A wheelchair's battery and electronics hang in a closed, splash-tight box; this is its main part, 20 a year. Datum: centre of four M5 threads in the chassis at (±140, ±110), on their lower face. x forward.

- Lid and spacers take the first 4 below the datum; a foam gasket 10 wide seals inside the screws. Stay within 90 below.
- Chassis rails at y ±171. Two 6 mm aluminium plates, which cool resistors, close the box at y ±160.
- Battery: 140 x 244 x 58, 3.6 kg, centred at x 46; M5 at (46 ±50, ±133).
- Relay M5: (-90, 28), (-42, 28). Fuse block M5: (-94, -18), (-38, -18).
- Two circuit boards centred at (-73, ±95), M3 on 70 x 90, raised 7 off the floor.
- Rear wall: M16 sockets at y ±85, ±50, ±13, a vent at y 130, all 28 below the datum.

No tooling money.

The two end plates are given, so the rest of the box can be one strip of sheet: floor, front wall, rear wall and a flange on each. Four bends, no corners to close, and every hole cut by laser in the flat. I use 3 mm 5052-H32, which folds at an inside radius of 3 and welds to the plates. Coating follows the welding.

The strip is 320 wide, to meet the plates. The walls stand 246 apart over their outsides, which holds the battery with the boards behind it. The height is 70: the battery's top comes to 61, and the highest leads, behind it, run at 66.

The flanges reach 28 outward. That leaves the gasket its place between wall and screws; the holes are 6.6 for M5, to allow for the chassis's welding error.

In the floor, eight 6.4 holes take clinch nuts and eight 4.2 holes take standoffs, so battery, relay, fuses and boards are fitted from above on the bench. Seven 16.3 holes in the rear wall take sockets and vent.

CAD program (build123d, mm):

```python
"""Battery tray. The origin is the middle of the floor's underside, 74 below the datum; x runs forward and z up."""

from build123d import *

SIDES = RIGHT, LEFT = -1, 1
CLEAR = {3: 3.4, 4: 4.5, 5: 5.5, 6: 6.6, 8: 9, 10: 10.5, 12: 12.4}
TRAY_L = 246
TRAY_W = 320
TRAY_H = 70
TRAY_T = 3
TRAY_END = 28
TRAY_SCREWS = (280, 220)
BATTERY_X = 46
BATTERY_SCREWS = (100, 266)
DRIVER_AT = (-73, 95)
DRIVER_HOLES = (70, 90)
RELAY_AT = (-66, 28)
RELAY_SCREWS = 48
FUSE_AT = (-66, -18)
FUSE_SCREWS = 56
SOCKETS_Y, SOCKETS_Z = {"motor": (-85, 85), "signal": (-50, 50), "armrest": (-13,), "charge": (13,)}, 46
SOCKET_THREAD = (16, 1.5, 10)
VENT_Y = 130


def outline(corners):
    """A closed outline through (x, y) or (x, y, corner radius)."""
    with BuildSketch() as shape:
        with BuildLine():
            Polyline(*[corner[:2] for corner in corners], close=True)
        make_face()
        for x, y, radius in (corner for corner in corners if len(corner) > 2 and corner[2]):
            fillet(shape.vertices().sort_by_distance((x, y, 0))[0], radius)
    return Face(shape.face().outer_wire()) if shape.face().normal_at().Z > 0 else -shape.face()


def corners_of(size, x=0, y=0):
    return [(x + i * size[0] / 2, y + j * size[1] / 2) for i in SIDES for j in SIDES]


def aim(point, way):
    """A place at point whose Z looks along way."""
    return Location(Plane(origin=point, z_dir=way))


def folded(span, height, thickness, flange=0):
    """The section of a channel, or with flanges of a hat, bent at an inside radius of one thickness."""
    a, t = span / 2, thickness
    rim = [(a, height - t, t), (a + flange, height - t), (a + flange, height), (a - t, height, 2 * t)] if flange else [(a, height), (a - t, height)]
    half = [(a, 0, 2 * t), *rim, (a - t, t, t)]
    return outline(half + [(-x, *rest) for x, *rest in reversed(half)])


DRIVER_STANDOFFS = [at for side in SIDES for at in corners_of(DRIVER_HOLES, DRIVER_AT[0], side * DRIVER_AT[1])]
TRAY_NUTS = corners_of(BATTERY_SCREWS, BATTERY_X) + [(at[0] + hand * pitch / 2, at[1]) for at, pitch in ((RELAY_AT, RELAY_SCREWS), (FUSE_AT, FUSE_SCREWS)) for hand in SIDES]
WALL_HOLES = [(y, SOCKETS_Z, SOCKET_THREAD[0] + 0.3) for places in (*SOCKETS_Y.values(), [VENT_Y]) for y in places]
CLINCH_HOLE, STANDOFF_D = 6.4, 4.2
FLANGE_HOLES = [(corners_of(TRAY_SCREWS), CLEAR[6])]
FLOOR_HOLES = [(TRAY_NUTS, CLINCH_HOLE), (DRIVER_STANDOFFS, STANDOFF_D)]

with BuildPart() as tray:
    extrude(Plane.XZ * folded(TRAY_L, TRAY_H, TRAY_T, TRAY_END), TRAY_W / 2, both=True)
    for holes, size in FLANGE_HOLES + FLOOR_HOLES:
        with Locations(*holes):
            Hole(size / 2)
    for y, z, size in WALL_HOLES:
        with Locations(aim((-TRAY_L / 2, y, z), (-1, 0, 0))):
            Hole(size / 2, TRAY_T)

result = tray.part
```
